Posts at the nose of an acrobatic quadcopter hold its floor and roof apart, one at each side of the camera.

- Distance between floor and roof: 32 mm
- M3 button screws from both ends, with heads 5.7 mm across, each reaching 6 mm into the post
- The edge of a camera plate stands 4 mm behind the post's axis and mustn't be touched
- Pull along the post: 130 N, if one post had to take the battery strap's whole crash load
- The nose takes the first blow in most crashes, and owners undo the screws many times
- Outdoors, wet grass
- 1,600 a year

The pull is small: 130 N on about 25 mm² of metal round a thread is 5 MPa. Worn threads and bent posts are the real risk, so I choose 7075-T6 aluminium over plastic, and anodise it against the wet.

The section is a 5.7 mm square, as wide as the screw heads. It leaves 1.35 mm of wall at the thread and 1.15 mm to the camera plate. The flats also let the owner hold the post while tightening a screw.

It is milled to 5.7 mm from 6 mm square bar, faced to 32 mm and tapped M3 at both ends. The thread is 7.5 mm deep for 6 mm of screw, and the drill goes to 9 mm to give the tap room. The two holes don't meet, so the middle stays solid. A small lead-in at each mouth starts the screw.

The part in CadQuery (millimetres):

```python
"""Front standoff."""

from math import radians, tan
import cadquery as cq

PLATE_T = 2
ARM_T = 6
M3, M3_PITCH = 3, 0.5
M3_CORE, M3_MOUTH = M3 - M3_PITCH, 3.6  # tap drill, and the lead-in of a tapped hole
DRILL_POINT = 118
CAP_H = 3
WASHER_FLOOR = 1
REAR_POST_H = 24
Z_BOTTOM = CAP_H + WASHER_FLOOR
Z_ARM = Z_BOTTOM + PLATE_T
Z_MIDDLE = Z_ARM + ARM_T
Z_DECK = Z_MIDDLE + PLATE_T
Z_TOP = Z_DECK + REAR_POST_H
FRONT_POST_H = Z_TOP - Z_ARM
POST_W = 5.7
THREAD_DEPTH, CORE_DEPTH = 7.5, 9


def blind_thread():
    """A tapped M3 hole down from z = 0, with its lead-in and the drill's point."""
    point = M3_CORE / 2 / tan(radians(DRILL_POINT / 2))
    return (
        cq.Workplane("XZ")
        .polyline([
            (0, 0), (0, -CORE_DEPTH - point), (M3_CORE / 2, -CORE_DEPTH), (M3_CORE / 2, -THREAD_DEPTH),
            (M3 / 2, -THREAD_DEPTH), (M3 / 2, (M3 - M3_MOUTH) / 2), (M3_MOUTH / 2, 0),
        ])
        .close()
        .revolve(360, (0, 0), (0, 1))
    )


width = POST_W
height = FRONT_POST_H

result = (
    cq.Workplane("XY")
    .box(width, POST_W, height, centered=(True, True, False))
    .cut(blind_thread().translate((0, 0, height)))
    .cut(blind_thread().rotate((0, 0, 0), (1, 0, 0), 180))
)
```
